A wafer prober's chuck rises 10 mm on a 25 mm spindle, which a housing on the stage must guide; 150 a year, at 18–28 °C. From the chuck's axis and the carriage's top, the spindle's preloaded ball bush, 37 mm across, fills z 50–90 and its flange comes down to z 91, hollow M8x0.75 jacks at (−41,−3), (41,−3) and (−41,69) carry the housing, with locknuts at z 18, and a 6 mm pin at (31,54) guides the lift bracket. M3 screws hold cable tie mounts on the housing's left side at y 18 and y 52, both at z 28, and at y 44, z 8, and on its right side at y 28, z 20. The lift bracket, 65 mm wide, rises to z 24 and widens to x 40 behind y 42 and, with the worm's motor, past both legs ahead of y −15, where that motor and its plate reach x 56, y −44 and z 43, its 42 mm square motor at (0,46) rises to z 43 and a 46 mm worm wheel to z 39, whose vane reaches 50 mm from the axis at the left front, up to z 33; the lift's 240 N at y 46 make 11 Nm of tilt, and fingers need 25 mm to the cover, whose underside is at z 58 and whose edge stays 60 mm from the axis at sides and rear and 59 mm at the front.

The bush has to take the 11 Nm of tilt. Over its 40 mm that makes about 275 N at each end, so it sits in a tower 56 mm across with a 9.5 mm wall. Its seat is 37.04 mm wide and the bush is bonded in, because a press fit would change its preload. The tower ends 1 mm below the spindle's flange.

Below, the housing is a bridge over the lift bracket. Its legs are 14 mm thick and stand 68 mm apart, 1.5 mm clear of the bracket on each side. The right leg ends at y 40, ahead of the bracket's wider part. The motor has 2 mm above it at the top of its stroke.

The body's top lies at z 33, 25 mm under the cover. Behind the tower it steps up to z 42 within 40 mm of the axis and to z 52 within 35 mm, which keeps 25 mm to the cover's edge. The motors don't keep it. The lift's stands out of the housing's open top behind the tower, and at z 43 it leaves only 15 mm under the cover's rear edge. The worm's, as high with its plate, comes within 22 mm of the front edge, and at the loading place its corner passes under the cover. No shape of the housing can mend that, so the cover's designer is asked to cut the opening back until its edge stays 20 mm clear of both motors and the plate in plan wherever the stage stands, at its corners and slanting side too. That puts it at the rear 87 mm and at the front 64 mm from the axis; with the 15 mm of height that makes 25 mm. The housing suits the wider opening as it is. Until the cover has it, both motors can pinch a finger there, and the stage isn't run under the cover.

It is milled from a block of 6061-T6, as 150 a year don't pay for a casting pattern.

CAD program (FreeCAD, mm):

```python
"""Z housing. A bridge over the lift bracket. Its steps keep a finger's room from the cover's edge wherever the stage stands.
x and y count from the chuck's axis; the carriage's top is at z 98."""

import math

import FreeCAD as App
import Part
from FreeCAD import Vector

SNUG = 0.02
RUN = 0.04
WALL = 5
COVER_TOP = 161
FINGER_ROOM = 25
GUIDE_H = 16
Y_RAIL_Z = 72
Y_CARRIAGE_Z = (Y_RAIL_Z + GUIDE_H, 98)
HOUSING_TIES = {"loop top": (-1, 52, 126), "left": (-1, 18, 126), "left low": (-1, 44, 106), "right": (1, 28, 118)}  # side of the Z housing, and place on it
SPINDLE_D = 25
Z_HOUSING_HALF, Z_HOUSING_Y, Z_HOUSING_Z = 48, (-13, 76), (Y_CARRIAGE_Z[1] + 1, COVER_TOP - WALL - FINGER_ROOM)  # only the tower and the steps behind it stand higher than a finger under the cover
TOWER_D, Z_TOWER_TOP, TOWER_STEPS, Z_SHOULDER_Y, RIGHT_LEG_END = 56, 188, [(80, 140), (70, 150)], (8.5, 61), 40
BRACKET_ROOM, MOTOR_ROOM = (34, 123), (24.5, 143)  # half width and roof
GUIDE_D = 6
SPINDLE_BUSH = (SPINDLE_D, 37, 40)
BUSH_LIP = 33
SPINDLE_SEAT = SPINDLE_BUSH[1] + RUN
Z_JACKS = [(-41, -3), (41, -3), (-41, 69)]
Z_JACK_D = 8
Z_JACK_SEAT = 116
GUIDE_PIN = (31, 54)


def slab(x0, x1, y0, y1, z0, z1, r=0):
    box = Part.makeBox(x1 - x0, y1 - y0, z1 - z0, Vector(x0, y0, z0))
    if r:
        box = box.makeFillet(r, [e for e in box.Edges if e.BoundBox.ZLength > 1])
    return box


def rod(x, y, d, start, end):
    return Part.makeCylinder(d / 2, end - start, Vector(x, y, start))


def z_shoulder(within, start, end):
    """The tower and the shoulders behind it, as far as they lie within that diameter."""
    front, rear = Z_SHOULDER_Y
    half, r = Z_HOUSING_HALF, TOWER_D / 2
    bend = front * math.sqrt(0.5)
    points = [
        Vector(r + front, front, start),
        Vector(half, front, start),
        Vector(half, rear, start),
        Vector(-half, rear, start),
        Vector(-half, front, start),
        Vector(-r - front, front, start),
    ]
    left, right = Vector(-r, 0, start), Vector(r, 0, start)
    curves = [
        Part.Arc(left, Vector(0, -r, start), right),
        Part.Arc(right, Vector(r + front - bend, bend, start), points[0]),
        *[Part.LineSegment(a, b) for a, b in zip(points, points[1:])],
        Part.Arc(points[-1], Vector(-r - front + bend, bend, start), left),
    ]
    plan = Part.Face(Part.Wire([c.toShape() for c in curves]))
    return plan.extrude(Vector(0, 0, end - start)).common(rod(0, 0, within, start, end))


(floor, top), (_, rear), half = Z_HOUSING_Z, Z_HOUSING_Y, Z_HOUSING_HALF
housing = slab(-half, half, *Z_HOUSING_Y, floor, Z_JACK_SEAT, r=3)
steps = []
start = Z_JACK_SEAT
for d, z in ((4 * half, top), *TOWER_STEPS):
    steps.append(z_shoulder(d, start, z))
    start = z
steps.append(rod(0, 0, TOWER_D, start, Z_TOWER_TOP))
housing = housing.multiFuse(steps).removeSplitter()

# Rooms for lift bracket, guide bush, worm wheel and motor, and vane
rooms = [
    slab(-BRACKET_ROOM[0], BRACKET_ROOM[0], -TOWER_D, rear, floor, BRACKET_ROOM[1]),
    slab(0, half, RIGHT_LEG_END, rear, floor, BRACKET_ROOM[1]),
    slab(-MOTOR_ROOM[0], MOTOR_ROOM[0], -TOWER_D, rear, floor, MOTOR_ROOM[1]),
    slab(-BRACKET_ROOM[0], BRACKET_ROOM[0], -TOWER_D, -1, floor, MOTOR_ROOM[1], r=10.5),
]
bores = [
    rod(0, 0, SPINDLE_SEAT, Z_TOWER_TOP - SPINDLE_BUSH[2], Z_TOWER_TOP),
    rod(0, 0, BUSH_LIP, MOTOR_ROOM[1], Z_TOWER_TOP),
    rod(*GUIDE_PIN, GUIDE_D - SNUG, BRACKET_ROOM[1], top),
]
bores += [rod(x, y, Z_JACK_D, floor, Z_JACK_SEAT) for x, y in Z_JACKS]
for side, y, z in HOUSING_TIES.values():
    bores.append(Part.makeCylinder(3 / 2, 9, Vector(side * half, y, z), Vector(-side, 0, 0)))
for tool in rooms + bores:
    housing = housing.cut(tool)

result = housing.removeSplitter()
Part.show(result)
```
